After perforating, a 0.5 mm stainless strip crosses one last die plate on its way to the cut-off. By then it has rows of dimples on its underside, 1.2 mm deep and 6.5 mm across, out to 189 mm either side of the centre line. At every stroke the upper half presses the strip down on the plate, and the dimples must survive.

With x from the upstream joint and y from the centre line, the cut-off base begins at x = 234. The face stands 45 mm above the backing plate. A pillar's seat, 416 mm from the centre line, limits the width.

The plate holds 50 mm guide bushes at (124, ±343), 34 mm lifter bushes at (174, ±310) and 22 mm pilot bushes at (16 and 206, ±281). Sprung 18 mm pins pass through it at (31, ±178.5) and (211, ±115.5). Six springs push up with 34 N each, 204 N in all. The strip is oily. Four plates a year.

Pressed on a flat face, the finished dimples would be squeezed back. The middle of the plate is therefore milled 2 mm deep over a width of 400 mm. That leaves 0.8 mm under the dimples and nearly 8 mm beside the outer rows. The relief is open at both ends, so no step stands in the dimples' way. The strip's edges still rest on the full-height face, where the pilot and lifter bushes are.

Nothing is cut here and the springs push with only about 200 N, so 42CrMo4 is enough. The plate is milled, ground and bored, and its face is nitrided against wear by the strip.

It is 233.6 mm long, 0.2 mm short of each joint, and 760 mm wide. Five M16 screws hold it. Their counterbores are 20 mm deep, which keeps the 16 mm heads 2 mm below even the floor of the relief. Two 12 mm dowels, 720 mm apart, locate the plate, and four M10 threads serve for jacking and lifting.

CAD program (FreeCAD, mm):

```python
"""Runout die.

The tables count x along the whole die, with the upstream joint at 661.
The solid's origin lies in its underside, on the centre line and midway between the joints.
"""

import FreeCAD as App
import Part
from FreeCAD import Vector


def both(*places):
    """Each place and its twin on the other side of the strip's centre line."""
    return [(x, side * y) for x, y in places for side in (1, -1)]


M6_PITCH = 1
M10_CLEAR = 11
M16_CLEAR, M16_CBORE = 17.5, 26
FEED = 190
DIE_T = 45
DIE_W, DIE_END = 760, 895
SPLIT_X = 661  # the upstream joint, just behind the last dimple seats
EDGE_Y, SMALL_Y, GUIDE_Y, LIFTER_Y, PILOT_Y = 355, 360, 343, 310, 281  # rows along the edges
INNER_SCREW_Y = 135  # row under the strip
DIE_SCREWS = both((872, EDGE_Y), (692, INNER_SCREW_Y)) + [(872, -25)]
DIE_CBORE, DIE_BEVEL, DIE_GAP = 20, 1.5, 0.4
DIE_X, DIE_L = (SPLIT_X + DIE_END) / 2, DIE_END - SPLIT_X - DIE_GAP
DOWEL_D = 12
DIE_DOWELS = both((840, SMALL_Y))
JACK_THREAD = 20  # M10 for jack screws and lifting eyes, all round the plate's centre of mass
JACK_HOLES = both((742, SMALL_Y), (815, PILOT_Y))
GUIDE_D = 50
GUIDES = both((785, GUIDE_Y))
PILOT_X = -843
PILOT_BUSH_D = 22
PILOTS = both(*[(PILOT_X + k * FEED, PILOT_Y) for k in (8, 9)])
ROW_PITCH = 21
LIFTERS = both((835, LIFTER_Y))
LIFT_PINS = both(*[(x, rows * ROW_PITCH) for x, rows in ((692, 8.5), (872, 5.5))])  # between rows of dimples
LIFTER_BUSH_D = 34
LIFT_PIN_D = 18
KEEPER_DEPTH = 6
KEEPER_OFFSET = 5
KEEPER_CBORE = 15
KEEPER_D, KEEPER_THREAD = 6, 20
KEEPERS = (both(*[(x, y + LIFTER_BUSH_D / 2 + KEEPER_OFFSET) for x, y in LIFTERS[::2]])
           + both(*[(x, y + PILOT_BUSH_D / 2 + KEEPER_OFFSET) for x, y in PILOTS[::2]]))
CUT_X = 965
DIMPLE_BAY, DIMPLE_ROOM = (SPLIT_X - 20, CUT_X, -200, 200), 2  # finished dimples, 1.2 deep, lie in it when the die shuts


def drill(plate, places, d, bottom=-1, top=DIE_T + 1):
    """Cuts a hole at each place, from one height to another; right through if none is given."""
    return plate.cut([Part.makeCylinder(d / 2, top - bottom, Vector(x - DIE_X, y, bottom)) for x, y in places])


piece = Part.makeBox(DIE_L, DIE_W, DIE_T, Vector(-DIE_L / 2, -DIE_W / 2, 0))
piece = piece.makeChamfer(DIE_BEVEL, [e for e in piece.Edges if e.CenterOfMass.z > DIE_T - 0.01])

# The bay runs out past both ends of the plate
left, right, near, far = DIMPLE_BAY
piece = piece.cut(Part.makeBox(right - left, far - near, DIE_T, Vector(left - DIE_X, near, DIE_T - DIMPLE_ROOM)))

piece = drill(piece, DIE_DOWELS, DOWEL_D)
piece = drill(piece, GUIDES, GUIDE_D)

piece = drill(piece, DIE_SCREWS, M16_CLEAR)
piece = drill(piece, DIE_SCREWS, M16_CBORE, bottom=DIE_T - DIE_CBORE)

# Jack holes are threaded at the top and cleared from below
piece = drill(piece, JACK_HOLES, 10)
piece = drill(piece, JACK_HOLES, M10_CLEAR, top=DIE_T - JACK_THREAD)

# Blind threads are drilled three pitches deeper
piece = drill(piece, KEEPERS, KEEPER_CBORE, bottom=DIE_T - KEEPER_DEPTH)
piece = drill(piece, KEEPERS, KEEPER_D, bottom=DIE_T - KEEPER_THREAD)
piece = drill(piece, KEEPERS, KEEPER_D - M6_PITCH, bottom=DIE_T - KEEPER_THREAD - 3 * M6_PITCH)

piece = drill(piece, LIFTERS, LIFTER_BUSH_D)
piece = drill(piece, LIFT_PINS, LIFT_PIN_D)
piece = drill(piece, PILOTS, PILOT_BUSH_D)

result = piece
Part.show(result)
```
